Where a motor's shaft enters a wafer dryer's wet bowl, this part carries two seals on a 40 mm running surface: a 40 × 55 × 7 lip seal, changed from inside the bowl, and behind it a 40 × 60 × 10 ferrofluid seal, pressed in from the rear, with 0.25 mm of radial gap. Measured from the rear face of the bowl's 6.35 mm back plate, which has a 66.4 mm hole, a mount plate behind offers an 80 mm bore with an 89 × 4 mm recess in front, the motor's face lies 21.9 mm back, and a drain groove in the mount, below the shaft, is 9.5 mm deep. Water that passes the lip must drain there before it reaches the second seal, the joint to the bowl is sealed by a 72 × 3 O-ring, the shaft rises 8° toward the bowl, and 300 are made a year.

Every face is round about the shaft, so the housing is turned, in 316L because its nose stands in rinse water.

- The 79.95 mm body fits the mount's bore and centres both seals. The ferrofluid seal's seat is turned in the same chucking, which protects its 0.25 mm gap.
- The 88 × 4 mm collar is trapped between mount and bowl, so the housing needs no screws.
- The O-ring's groove in the collar is 2.3 mm deep, which squeezes the 3 mm cord by 23%.
- The 66 mm nose ends flush with the inside of the bowl, and the lip seal is pressed in there.
- Between the seats a 9.35 mm web, bored 50 mm, gives each seal a shoulder and leaves 5 mm round the shaft for water to fall.
- A 3 mm weep hole leaves the bottom of that gap 1 mm in front of the rear seat, near its lowest point because of the tilt.
- The body is 20 mm long behind the bowl and stays 1.9 mm clear of the motor, whose face keeps the rear seal from working out.

CAD program (build123d, mm):

```python
"""Seal housing. The lip seal is changed through the door, and the ferrofluid seal pressed in from the rear, where the motor's pilot shuts it in; the motor mount presses the collar against the bowl.

z = 0 is the housing's rear end, 20 mm behind the rear face of the bowl's back plate; z points into the bowl, and -y down, where the weep hole must meet the mount's drain groove.
"""

from math import radians, tan
from typing import NamedTuple
from build123d import *

POINT = 0.5 / tan(radians(59))  # length of a drill's point, in diameters
BACK_T = 6.35
SEAL_NOSE = 66
SEAL_D = 80
SEAL_L = 20
SEAL_COLLAR = (88, 4)
LIP_SEAL = (55, 7)
FERRO_SEAL = (60, 10)
WEEP_BORE = 50
HOUSING_GROOVE = (35.5, 39.5, 2.3)
Y = (0, 1, 0)
UP = (Align.CENTER, Align.CENTER, Align.MIN)


def outline(points, plane=Plane.XY):
    """A sketch through points (u, v) or (u, v, corner radius)."""
    with BuildSketch(plane) as sketch:
        Polygon(*[p[:2] for p in points], align=None)
        for p in points:
            if len(p) > 2:
                fillet(sketch.vertices().sort_by_distance((*p[:2], 0))[0], p[2])
    return sketch.sketch


def rectangle(xs, ys, r=None):
    return [(x, y, r) if r else (x, y) for x, y in ((xs[0], ys[0]), (xs[1], ys[0]), (xs[1], ys[1]), (xs[0], ys[1]))]


def turned(points, mode=Mode.ADD):
    """Revolves a section (r, z) about z."""
    revolve(outline(points, Plane.XZ), Axis.Z, mode=mode)


class Drilling(NamedTuple):
    """Like holes: their mouths and way, the drill and its depth to the shoulder, and the thread if they are tapped."""
    starts: list
    way: tuple
    d: float
    depth: float
    thread: tuple = None
    tap_depth: float = 0
    flat: bool = False


def drilled_through(d, starts, way, wall):
    return Drilling(starts, way, d, wall + 0.5)


def drill(*drillings):
    for h in drillings:
        with Locations(*[Plane(start, z_dir=h.way) for start in h.starts]):
            Cylinder(h.d / 2, h.depth, align=UP, mode=Mode.SUBTRACT)
            if h.thread:
                Cylinder(h.thread[0] / 2, h.tap_depth, align=UP, mode=Mode.SUBTRACT)
            if not h.flat:
                with Locations((0, 0, h.depth)):
                    Cone(h.d / 2, 0, POINT * h.d, align=UP, mode=Mode.SUBTRACT)


def face_groove(groove, z, way):
    """For an O-ring, in the face at z that looks up (1) or down (-1)."""
    turned(rectangle(groove[:2], sorted((z, z - way * groove[2]))), Mode.SUBTRACT)


HOUSING_L = SEAL_L + BACK_T
WEEP_HOLE = drilled_through(3, [(0, -SEAL_D / 2, FERRO_SEAL[1] + 2.5)], Y, (SEAL_D - WEEP_BORE) / 2)

body, collar, nose, ferro, lip, web = SEAL_D / 2 - 0.025, SEAL_COLLAR[0] / 2, SEAL_NOSE / 2, FERRO_SEAL[0] / 2, LIP_SEAL[0] / 2, WEEP_BORE / 2
step, seat, floor, top = SEAL_L - SEAL_COLLAR[1], FERRO_SEAL[1], HOUSING_L - LIP_SEAL[1], HOUSING_L
with BuildPart() as p:
    turned([(ferro + 0.5, 0), (body - 1, 0), (body, 1), (body, step), (collar, step), (collar, SEAL_L), (nose, SEAL_L), (nose, top - 0.5), (nose - 0.5, top),
            (lip + 0.5, top), (lip, top - 1), (lip, floor), (web, floor), (web, seat), (ferro, seat), (ferro, 1)])
    face_groove(HOUSING_GROOVE, SEAL_L, 1)
    drill(WEEP_HOLE)

result = p.part
```
